- Purpose: carries a rubber pad under a lift's guide rod, so that the pad just meets the floor at the bottom of the stroke.
- Rod above: lower end with an M24 thread, 55 mm deep. At the bottom of the stroke this end stands 100 mm over the floor.
- Pad below: 75 mm across, 50 mm high, with an M12 stud 37 mm long.
- Setting: the pad's height must be adjustable by several millimetres and then locked by an M24 nut, 12 mm high.
- Load: upright, under 1 kN, as the rubber gives way to high spots.
- Place: close to a wet shop floor.
- Wanted: 40 a year.

Rod end and pad leave 50 mm between them, and height must be set there. A threaded stem does both jobs. It is M24, enters the rod by 45 mm and can go 10 mm deeper or come out by as much, which still leaves 35 mm of thread.

Below it a head of 50 mm diameter and 8 mm thickness backs the rubber. The pad's stud is far longer than the head, so its M12 thread runs up into the stem, 41 mm deep for a stud of 37. About 4 mm of wall remain round it at the root of the M24 thread, plenty for 1 kN.

The stem's thread starts 20 mm above the underside, which leaves the lock nut room at every setting. With head and stem round all over, no spanner could hold the foot while the nut is tightened, and it would turn along. So the head has two milled flats, 41 mm across, over its full 8 mm. The piece is turned from C45 bar and zinc plated against the wet.

CAD program (CadQuery, mm):

```python
"""Floor foot."""

import cadquery as cq

LIFT = 50
ROD_Z = 150
FOOT_PAD = (75, 50)
PITCH = {3: 0.5, 4: 0.7, 5: 0.8, 6: 1, 8: 1.25, 10: 1.5, 12: 1.75, 14: 2, 16: 2, 20: 2.5, 24: 3}


def drill(d, depth):
    return cq.Workplane("XY").circle(d / 2).extrude(depth)


def tap(d, depth):
    """Blind tapped holes, drilled four pitches deeper than their thread."""
    return drill(d, depth).union(drill(d - PITCH[d], depth + 4 * PITCH[d]))


def half_section(*points):
    """Half the section of a round piece, as (diameter, z)."""
    return cq.Workplane("XZ").polyline([(d / 2, z) for d, z in points]).close()


FOOT_Z = LIFT + FOOT_PAD[1]
FOOT_L = ROD_Z + 45 - FOOT_Z
FLATS = 41  # across the head's two flats


def make_floor_foot():
    """Its rubber pad touches the floor at the bottom of the stroke, and gives way to a high spot.

    z counts upward from the head's underside, on which the pad sits. ROD_Z is the rod end's height over the floor at the top of the stroke.
    """
    foot = half_section(
        (0, 0), (48, 0), (50, 1), (50, 8), (24, 8), (24, FOOT_L - 2), (20, FOOT_L), (0, FOOT_L)
    ).revolve(360, (0, 0, 0), (0, 1, 0))  # M24 stem
    # a spanner holds the foot here while the lock nut is tightened
    flats = cq.Workplane("XY").rarray(FLATS + 10, 1, 2, 1).rect(10, 50).extrude(10, both=True)
    return foot.cut(flats).cut(tap(12, 41))


result = make_floor_foot()
```
